A two-wheeled balancing toy stands and drives on this tyre, on floors and carpet indoors, with 4.4 N on each wheel, knocks of 50 N and up to 0.13 N m of drive torque. It goes on a rigid rim by hand, without glue: the seat is 46.4 mm in diameter and reaches 11.7 mm to each side of the rim's middle, between flanges 50 mm in diameter and 1.6 mm wide. The gear case stands at least 18.2 mm inboard of the rim's middle, the rolling radius must be at least 36 mm for ground clearance and at most 51 mm for the motor's torque, and 40,000 tyres are needed a year.

Grip and a soft landing call for an elastomer, and a thermoplastic one can be moulded on ordinary machines and stretched off its core.

The radius is 38 mm, between the limits for clearance and torque. At 31 mm wide, the tyre stays at least 2.7 mm from the gear case.

Two beads hold it. They are 44.8 mm inside, so they stretch by about 3.6 % on the seat, and each lies 0.1 mm from its flange. Between them the tyre is hollow, with 4.2 mm of rubber at the crown, so it gives under a knock and weighs less than a solid one.

Nine tread blocks a side are cut about 2.5 mm deep, and the two sides are staggered by half a block. One side's longest grooves then meet the floor beside the other's blocks, which smooths the rolling. Whether the beads alone carry 0.13 N m without creeping round the rim has to be tested.

CAD program (CadQuery, mm):

```python
"""Tyre."""

import cadquery as cq

GAP = 0.1  # between each bead and its flange
TYRE_R = 38
TYRE_WIDTH = 31
TYRE_OUTSIDE = [(38, 0), (37.9, 7), (37.5, 13), (35, 15.5), (28, 15), (25.1, 13.2)]  # radius, distance from the middle
TYRE_INSIDE = [(28, 11), (31, 10.8), (33, 8.5), (33.7, 5), (33.8, 0)]
TREAD_BLOCKS = 9
TREAD_DEPTH = 2.5
BEAD_R, BEAD_INSIDE = 22.4, 9.4  # stretched by 3.6 % onto the rim
RIM_R = 25
RIM_WIDTH, RIM_FLANGE = 26.6, 1.6


def flipped(points):
    return [(p[0], -p[1]) for p in points]


def tread_cut(start, end, profile):
    """A groove between two angles, with its floor through the points (radius, z) and open to the outside."""
    far = TYRE_R + 3
    return (
        cq.Workplane("XZ")
        .polyline(profile + [(profile[-1][0], TYRE_WIDTH), (far, TYRE_WIDTH), (far, profile[0][1])])
        .close()
        .revolve(end - start, (0, 0), (0, 1))
        .rotate((0, 0, 0), (0, 0, 1), start)
    )


floor, side, block = TYRE_R - TREAD_DEPTH, TYRE_WIDTH / 2 - TREAD_DEPTH, 360 / TREAD_BLOCKS
slot = [(floor, 2), (floor - 0.4, 11), (floor - 2.4, side)]
shallow = [(floor + 1.2, 12.2), (floor - 1.2, side + 1.4)]
pattern = tread_cut(-2.6, 2.6, slot)
pattern = pattern.union(
    tread_cut(block / 2 - 1.8, block / 2 + 1.8, [(floor - 0.3, 8.5)] + slot[1:] + [(30, side)])
)
for way in (-1, 1):
    pattern = pattern.union(
        tread_cut(*sorted((way * 5, way * 9.5)), [(floor - 0.4, 10.5)] + slot[2:] + [(29.5, side)])
    )
    pattern = pattern.union(tread_cut(*sorted((way * 9.5, way * 11)), [(floor + 1.5, 2)] + shallow))
pattern = pattern.union(tread_cut(11, block - 11, [(floor + 1.4, 8)] + shallow + [(30, side + 1.4)]))

heel = RIM_WIDTH / 2 - RIM_FLANGE - GAP
bead = [(RIM_R + 0.1, heel), (BEAD_R, heel), (BEAD_R, BEAD_INSIDE), (RIM_R + 0.5, BEAD_INSIDE)]
half = TYRE_OUTSIDE + bead + TYRE_INSIDE
other_half = flipped(half)
tyre = (
    cq.Workplane("XZ")
    .moveTo(*other_half[2])
    .threePointArc(half[0], half[2])
    .polyline(half[3:-2], includeCurrent=True)
    .threePointArc(half[-1], other_half[-3])
    .polyline(other_half[3:-3][::-1], includeCurrent=True)
    .close()
    .revolve(360, (0, 0), (0, 1))
)
for turn, stagger in ((0, 0), (180, block / 2)):
    turned = pattern.rotate((0, 0, 0), (1, 0, 0), turn)
    grooves = [
        turned.rotate((0, 0, 0), (0, 0, 1), stagger + k * block).val() for k in range(TREAD_BLOCKS)
    ]
    tyre = tyre.cut(cq.Workplane("XY").newObject(grooves))

result = tyre
```
